The outer cutter of a weeding tool slits a ring in the soil round a weed. Datum: the tool's axis and the carrier's underside, z up; angles run anticlockwise, seen from above.

- Motion: 200 rpm clockwise from above, sinking at 15 mm/s; cutting level is z = −44, up to 20 deep in soil.
- Carrier: a slot between radii 29 and 30.6, from 149° to 263°, up to z = 16. M4 threads face outward at z = 5, at 172° and 236°.
- An inner cutter sweeps to radius 27. From 278° on, a skirt hangs outside radius 31.5, down to z = −16.
- Loads: 50 N upward at the leading edge; 2.4 N m if the tool stalls on a stone.
- Stony soil; changed in the field when worn.
- 10 a year, plus spares.

Stony soil wears the edge, and the cut should displace little soil, so the blade is a thin strip of 450 HB wear steel, 1 thick. It is laser-cut flat and rolled to 60 outside, which leaves 2 to the inner cutter and 1.5 to the skirt.

The strip spans 190°. Its upright leading edge, at 150°, is ground from outside at 25° and keeps a land of 0.4. In one turn the tool sinks 15 / 3.33 = 4.5 mm, or 2.4 over the blade's arc. The lower edge rises 4 toward the tail, so all of it behind the leading corner runs clear.

Up to 262° the strip fills the slot. Beyond, it must stay below the carrier, and a curve takes it down to a tail 8 high.

A stall puts 81 N on the edge, 49 below the screws: 4 N m. The two 4.5 holes lie 31 apart, so each screw takes about 130 N.

CAD program (CadQuery, mm):

```python
"""Blade. A rolled strip of wear steel that slits a ring round the weed: its upright leading edge is bevelled, and its lower edge rises toward the tail.
Here z = 0 lies on the tool's axis, 76 above the carrier's underside."""

import math
import cadquery as cq

UP = (0, 0, 1)
RIGHT = (1, 0, 0)
CLEAR = {3: 3.4, 4: 4.5, 5: 5.5, 6: 6.6, 8: 9}


def sin(degrees):
    return math.sin(math.radians(degrees))


def cos(degrees):
    return math.cos(math.radians(degrees))


def tan(degrees):
    return math.tan(math.radians(degrees))


def turned(point, degrees):
    """A point turned about z."""
    x, y, *rest = point
    return (x * cos(degrees) - y * sin(degrees), x * sin(degrees) + y * cos(degrees), *rest)


CARRIER_LOW = -76
CARRIER_PIN_Z = -71
CUT_Z, BLADE_D, BLADE_T, BLADE_FROM, BLADE_HEEL, BLADE_TO = -120, 60, 1, 150, 262, 340
BLADE_TOP, BLADE_RELIEF, BLADE_TAIL, BLADE_WAIST, BLADE_BEVEL, EDGE_LAND = -60, 4, 8, (292, -95), 25, 0.4  # its top stands in a slot of the carrier
BLADE_R, BLADE_BOLTS = (BLADE_D - BLADE_T) / 2, (172, 236)


def sector(inner, outer, first, last, z):
    middle = (first + last) / 2
    return (
        cq.Workplane("XY", origin=(0, 0, z))
        .moveTo(*turned((inner, 0), first))
        .threePointArc(turned((inner, 0), middle), turned((inner, 0), last))
        .lineTo(*turned((outer, 0), last))
        .threePointArc(turned((outer, 0), middle), turned((outer, 0), first))
        .close()
    )


def along_blade(angle):
    """How far behind the leading edge that angle lies in the flat blade."""
    return BLADE_R * math.radians(angle - BLADE_FROM)


def blade_edges():
    """The flat blade's lower edge, and the curve from its tail up to the carrier."""
    end, tail = along_blade(BLADE_TO), CUT_Z + BLADE_RELIEF
    return (
        cq.Edge.makeLine(cq.Vector(0, CUT_Z, 0), cq.Vector(end, tail, 0)),
        cq.Edge.makeThreePointArc(
            cq.Vector(end, tail + BLADE_TAIL, 0),
            cq.Vector(along_blade(BLADE_WAIST[0]), BLADE_WAIST[1], 0),
            cq.Vector(along_blade(BLADE_HEEL), CARRIER_LOW, 0),
        ),
    )


def rolled(edge, past=0):
    """The band that an edge of the flat blade becomes, square to the rolled sheet."""
    flat = [edge.positionAt(k / 16) for k in range(17)]
    if past:
        flat = [flat[0] - edge.tangentAt(0) * past, *flat, flat[-1] + edge.tangentAt(1) * past]
    rails = [
        cq.Edge.makeSpline([cq.Vector(*turned((r, 0, p.y), BLADE_FROM + math.degrees(p.x / BLADE_R))) for p in flat])
        for r in (BLADE_R - 2, BLADE_R + 2)
    ]
    return cq.Face.makeRuledSurface(*rails)


(lower, curve), high, r = blade_edges(), BLADE_TOP - CUT_Z, BLADE_D / 2
bevel = [turned(p, BLADE_FROM) for p in ((r - BLADE_T + EDGE_LAND - tan(BLADE_BEVEL), -1), (r + 1, -1), (r + 1, (1 + BLADE_T - EDGE_LAND) / tan(BLADE_BEVEL)))]

part = (
    sector(r - BLADE_T, r, BLADE_FROM, BLADE_TO, BLADE_TOP)
    .extrude(-(high + 1))
    .cut(sector(r - 2, r + 1, BLADE_HEEL, BLADE_TO + 5, CARRIER_LOW).extrude(high))
    .cut(cq.Workplane(obj=cq.Solid.extrudeLinear(rolled(lower, 3), cq.Vector(0, 0, -high))))
    .cut(cq.Workplane(obj=cq.Solid.extrudeLinear(rolled(curve), cq.Vector(0, 0, high))))
    .cut(cq.Workplane("XY", origin=(0, 0, BLADE_TOP)).polyline(bevel).close().extrude(-high))
)
for a in BLADE_BOLTS:
    mouth = cq.Plane(origin=turned((r, 0, CARRIER_PIN_Z), a), xDir=UP, normal=turned(RIGHT, a))
    part = part.cut(cq.Workplane(mouth).circle(CLEAR[4] / 2).extrude(-2 * BLADE_T))

result = part
```
